The deck of a driverless vehicle rests on four cross members, in two pairs. Heights are above the floor; y is from the vehicle's centre line.
- Deck plate above: underside at 187 mm.
- Castor pads below: top at 117 mm, centred at y ±200. Each pad is shared by a pair and brings up to 1.2 kN. The pair's middles are 100 mm apart, with the castor's pivot halfway; its wheel trails the pivot by 28 mm, in any direction.
- The vehicle's weight comes down near y ±270.
- The side skirts leave 544 mm between them.
- Two cable bundles cross at y ±44, height 163 mm. Their rubber grommets fit a passage 34 mm in diameter and 30 mm long.
- A sensor bracket hangs below from two M5 screws at y ±60, fitted from underneath only.
- One design serves all four places. Dry indoor use; 600 a year.

Deck and castor pads leave exactly 70 mm of height, and the grommets ask for 30 mm of depth. A standard 70 x 30 x 3 rectangular tube in S235 fills both, so I saw it to 540 mm, which leaves 2 mm at each skirt, and weld it in.

The cable passages are milled through both tall walls, 11 mm above the tube's middle. They take much of the walls, but the load is small: a castor whose wheel trails toward one tube puts 78% of its load on it, 940 N, and one whose wheel trails inward stands 98 mm from where the weight comes down. Even both at once would make only 92 N m, and the stress at a passage stays under 15 MPa.

A 3 mm wall is too thin for an M5 thread, and nobody can hold a nut inside. The underside therefore has two countersunk holes for flush rivet nuts. Every tube gets all the holes, used or not, so that one piece fits all four places.

CAD program (CadQuery, mm):

```python
"""Cross tube. Its +X side is up, and Z runs along the brief's y. The origin is the tube's middle, 152 mm above the floor."""

import cadquery as cq

DECK = 195
DECK_T = 8
UNDER = DECK - DECK_T
TUBE_H, TUBE_W, TUBE_WALL, TUBE_R = 70, 30, 3, 4
TUBE_Z = UNDER - TUBE_H  # the tubes' underside
CROSS_L = 540
DUCT_Y = 44
WAY_D, WAY_Z = 34, 163  # cable ways through the cross tubes
NOSE_SCREW_Y = 60
RIVET_NUT = {4: (6.1, 8.4, 11), 5: (7.1, 9.4, 13)}
BOTH = (-1, 1)


def rivet_seats(body, d, points, depth):
    """Countersunk holes for rivet nuts, in walls too thin for a thread."""
    hole, head, _ = RIVET_NUT[d]
    return (
        body.faces("<X")
        .workplane(origin=(-TUBE_H / 2, 0, 0))
        .pushPoints(points)
        .cskHole(hole, head, 90, depth=depth)
    )


def box_tube(length, high=TUBE_H):
    """The frames' rectangular tube along Z, its long side along X."""
    bore = (
        cq.Workplane("XY")
        .box(high - 2 * TUBE_WALL, TUBE_W - 2 * TUBE_WALL, length)
        .edges("|Z")
        .fillet(TUBE_R - TUBE_WALL)
    )
    return cq.Workplane("XY").box(high, TUBE_W, length).edges("|Z").fillet(TUBE_R).cut(bore)


tube = (
    box_tube(CROSS_L)
    .copyWorkplane(cq.Workplane("XZ", origin=(0, -TUBE_W / 2, 0)))
    .pushPoints([(WAY_Z - TUBE_Z - TUBE_H / 2, s * DUCT_Y) for s in BOTH])
    .hole(WAY_D)
)
tube = rivet_seats(tube, 5, [(0, s * NOSE_SCREW_Y) for s in BOTH], TUBE_WALL)

result = tube
```
